Keep a gear and a ball bearing 7 mm apart on a hollow shaft in a robot's elbow.
- The shaft is 75.015 mm in diameter and turns at up to 1070 rpm.
- On one side is the flat face of a gear with a 75 mm bore.
- On the other is a bearing of 75 × 95 × 10 mm. Its inner ring is about 81.4 mm across at the face, and nothing may rub on the seal or the outer ring.
- The bearing goes on first and this part next. The gear is then pressed down against it; allow 10 kN.
- It sits in grease and carries no torque.
- 300 are needed a year.

A plain ring does this, turned from S355 tube so that little metal goes to waste. It needs no hardening: nothing slides on it, and even the pressing force is small for its face.

The bore is 75.1, so it drops over the shaft by hand and only the gear needs the press. The outside is 81, just inside the edge of the bearing's inner ring, and so clear of the seal. All four edges have 0.6 mm chamfers, which keep burrs off the bearing. That leaves a face about 1.75 mm wide, or 430 mm². Under 10 kN it sees 23 MPa. The 7 mm length, with square faces, sets the gear's place.

The part in CadQuery (millimetres):

```python
"""J3 gear spacer."""

import cadquery as cq

LEAD_IN = 0.6

J3_WHEEL_BORE = 75
J3_SPACER = 81
J3_BACK = 52
J3_GEAR_AT = 45


def make_j3_gear_spacer():
    return (
        cq.Workplane("XZ", origin=(0, J3_BACK, 0))
        .circle(J3_SPACER / 2)
        .circle((J3_WHEEL_BORE + 0.1) / 2)
        .extrude(J3_BACK - J3_GEAR_AT)
        .edges("%CIRCLE")
        .chamfer(LEAD_IN)
    )


result = make_j3_gear_spacer()
```
